A long guide arm hinges on a fixed 30 mm pin, through a fork with two cheeks. This is the inner cheek; four are needed a year.

From the pin's axis:
- The cheek takes a pressed bronze bush, 38 outside and 19 long under its flange.
- A second fixed 30 mm pin, 75 straight below, must stop the arm at 20° up and 20° down.
- The fork's cross tube, 80 x 80 x 8, is welded square to the cheek, centred 175 out along the arm. Its far end is closed by the other cheek, which is bored in line with this one after welding.

The guide wheels' side force puts 5.5 kN along the arm on the bush. When the machine is lifted, the arm hangs on the stop with 28 kN; assume this cheek takes it alone. Outdoors, painted.

One flat plate can hold bush, stop and tube. It is 20 mm S355, cut by laser, so the 19 mm bush is held over its whole length. At 5.5 kN the bush presses on the plate with about 8 MPa. While the arm hangs, the hinge pin has to balance the stop's 28 kN, and the bush then presses with about 39 MPa, which S355 still bears easily.

The stop is a curved slot in the plate, 30.4 wide on a radius of 75 and reaching 20° to each side, so no separate stop has to be welded on. A round head of radius 110 leaves 20 mm of metal outside the slot, and 41 mm remains between slot and bore. At 28 kN the slot's end bears about 47 MPa.

Toward the tube the plate narrows to a tongue that stands at least 13 mm past the tube on three sides, for the weld. Two 6.6 holes inside the tube's outline vent it during welding. With a third, on the far side of the bore, they also hold the cheek for boring. All three are drilled, since they are too small for a laser to cut cleanly in 20 mm plate.

CAD program (FreeCAD, mm):

```python
"""Arm ear."""

import math
import FreeCAD as App
import Part
from FreeCAD import Vector


def sin(a):
    return math.sin(math.radians(a))


def cos(a):
    return math.cos(math.radians(a))


def slope(rise, run):
    return math.degrees(math.atan2(rise, run))


def polar(r, a):
    return Vector(r * cos(a), r * sin(a), 0)


CLEAR = {5: 5.5, 6: 6.6, 8: 9, 10: 11, 12: 13.5, 16: 17.5, 20: 22}
ARM_RANGE = 20
HINGE_D = 30
STOP_R = 75
EAR_R = 110
EAR_NECK_R = 80
EAR_T = 20
EAR_BORE = 38
FORK_X = 175
EAR_HOLES = [(FORK_X, -22), (FORK_X, 22), (-60, 0)]  # two vent the fork's tube, and all three hold the ear for boring


def hull(*circles):
    """The outline of a belt round circles (x, y, r), given anticlockwise."""
    ways = [slope(b[1] - a[1], b[0] - a[0]) - math.degrees(math.acos((a[2] - b[2]) / math.dist(a[:2], b[:2])))
            for a, b in zip(circles, circles[1:] + circles[:1])]
    edges = []
    for k, (x, y, r) in enumerate(circles):
        come, go, (x1, y1, r1) = ways[k - 1], ways[k], circles[(k + 1) % len(circles)]
        arc = [Vector(x, y, 0) + polar(r, come + (go - come) % 360 * f) for f in (0, 0.5, 1)]
        edges += [Part.Arc(*arc).toShape(), Part.LineSegment(arc[2], Vector(x1, y1, 0) + polar(r1, go)).toShape()]
    return Part.Face(Part.Wire(edges))


def holes(d, spots):
    """Cutters for round holes through the ear."""
    return [Part.makeCylinder(d / 2, EAR_T, Vector(x, y, 0)) for x, y in spots]


def slot_arc(radius, start, end, width):
    """A round-ended slot along an arc about the origin."""
    w = width / 2
    mid = (start + end) / 2
    inner, outer = radius - w, radius + w
    edges = [
        Part.Arc(polar(outer, start), polar(outer, mid), polar(outer, end)).toShape(),
        Part.Arc(polar(outer, end), polar(radius, end) + polar(w, end + 90), polar(inner, end)).toShape(),
        Part.Arc(polar(inner, end), polar(inner, mid), polar(inner, start)).toShape(),
        Part.Arc(polar(inner, start), polar(radius, start) + polar(w, start - 90), polar(outer, start)).toShape(),
    ]
    return Part.Face(Part.Wire(edges))


def ear():
    """A fork's ear: the stop pin runs in its slot."""
    up = Vector(0, 0, EAR_T)
    neck = hull((0, 0, EAR_NECK_R), (FORK_X + 25, -25, 28), (FORK_X + 25, 25, 28)).extrude(up)
    piece = Part.makeCylinder(EAR_R, EAR_T).fuse(neck).removeSplitter()
    cutters = holes(EAR_BORE, [(0, 0)]) + holes(CLEAR[6], EAR_HOLES)
    cutters.append(slot_arc(STOP_R, -90 - ARM_RANGE, -90 + ARM_RANGE, HINGE_D + 0.4).extrude(up))
    return piece.cut(cutters).translated(Vector(0, 0, -EAR_T / 2))


result = ear()
Part.show(result)
```
